Tools for a 600 kg robot bolt to this part, which the last reducer turns. Origin: the reducer's output face, z outward.

- Reducer: output disc of 196 mm with 16 M12 threads, 22 mm deep, on a 130 mm circle. Its fixed case, 276 mm across, ends at z = −6 mm.
- Tool face at z = 32 mm, to ISO 9409-1: six M12 on a 250 mm circle, pilot bore 160 mm. Tools also use two 12 mm pins on that circle, and their spigots are up to 7 mm long.
- Torque up to 4.7 kNm about the axis; bending up to 9.3 kNm.
- A mark must show the axis's zero, in line with the mark on the housing that carries the fixed case, on the −Y side.
- Spray and frequent tool changes. 400 a year.

All interfaces are round and share one axis, so the flange is turned from C45 and then drilled on the mill. Steel keeps its threads through many tool changes, where aluminium would wear.

The rim is 280 mm across, enough for threads on the 250 mm circle. It reaches back 3 mm over the output disc, which centres it, and still clears the fixed case by 3 mm. There it is 35 mm thick, so M12 threads of 20 mm stay blind and let no water through.

Sixteen M12 screws hold it to the reducer. At 60 kN each and a friction of 0.12, they pass 16 × 60 × 0.12 × 0.065 = 7.5 kNm, against 4.7. Their heads sink into counterbores and end 1 mm below the floor of the 8 mm deep pilot, so a tool's spigot never touches them. A small drilled dot in the rim marks zero.

CAD program (CadQuery, mm):

```python
"""Tool flange. Z counts from the wrist's centre: the reducer's output face, the brief's origin, is at z = 268."""

import math
import cadquery as cq

HAND = 300
LEAD_IN = 0.8
PLAY = 0.06
PITCH = {12: 1.75}
CLEAR = {12: 13.5}
WRIST_CARRIER = 196
FLANGE_SEAT = 268
FLANGE_D, FLANGE_PCD, FLANGE_PILOT = 280, 250, 160


def drill(d, deep, angle=20):
    """A drill that goes down from the origin: full diameter to its depth, then the point."""
    point = d / 2 * math.tan(math.radians(angle))
    return (
        cq.Workplane("XZ")
        .polyline([(0, 0), (d / 2, 0), (d / 2, -deep), (0, -deep - point)])
        .close()
        .revolve(360, (0, 0, 0), (0, 1, 0))
        .val()
    )


def drills(tool, spots):
    """The drill at each of the spots."""
    return spots.eachpoint(lambda loc: tool.moved(loc), useLocalCoordinates=True, combine=False)


# half section (r, z), with a lead-in on every outer corner
BOTTOM = FLANGE_SEAT - 3
R, SEAT_R, BORE_R, PILOT_R = FLANGE_D / 2, (WRIST_CARRIER + PLAY) / 2, 50, FLANGE_PILOT / 2
TOOL_FLANGE = [
    (R - LEAD_IN, BOTTOM),
    (R, BOTTOM + LEAD_IN),
    (R, HAND - LEAD_IN),
    (R - LEAD_IN, HAND),
    (PILOT_R + LEAD_IN, HAND),
    (PILOT_R, HAND - LEAD_IN),
    (PILOT_R, HAND - 8),
    (BORE_R + LEAD_IN, HAND - 8),
    (BORE_R, HAND - 8 - LEAD_IN),
    (BORE_R, FLANGE_SEAT + LEAD_IN),
    (BORE_R + LEAD_IN, FLANGE_SEAT),
    (SEAT_R, FLANGE_SEAT),
    (SEAT_R, BOTTOM + LEAD_IN),
    (SEAT_R + LEAD_IN, BOTTOM),
]

flange = cq.Workplane("XZ").polyline(TOOL_FLANGE).close().revolve(360, (0, 0, 0), (0, 1, 0))

# carrier holes and their counterbores
flange = (
    flange.copyWorkplane(cq.Workplane("XY", origin=(0, 0, HAND - 8)))
    .polarArray(65, 0, 360, 16)
    .cboreHole(CLEAR[12], 20, 13, depth=HAND - 8 - FLANGE_SEAT + 1)
)

top = cq.Workplane("XY", origin=(0, 0, HAND))

# dowel holes
flange = flange.copyWorkplane(top).polarArray(FLANGE_PCD / 2, 90, 360, 2).hole(12, 12)
flange = flange.cut(drills(drill(12 - 0.25, 12 + 1), top.polarArray(FLANGE_PCD / 2, 90, 360, 2)))

# tool threads
flange = flange.copyWorkplane(top).polarArray(FLANGE_PCD / 2, 0, 360, 6).hole(12, 20)
flange = flange.cut(drills(drill(10.3, 20 + 3 * PITCH[12]), top.polarArray(FLANGE_PCD / 2, 0, 360, 6)))

# zero mark: one of the two marks that stand in line when their axis is at zero
side = cq.Workplane("XZ", origin=(0, -FLANGE_D / 2 - 1, FLANGE_SEAT + 6))
flange = flange.cut(drills(drill(4, 3, 31), side.pushPoints([(0, 0)])))

result = flange
```
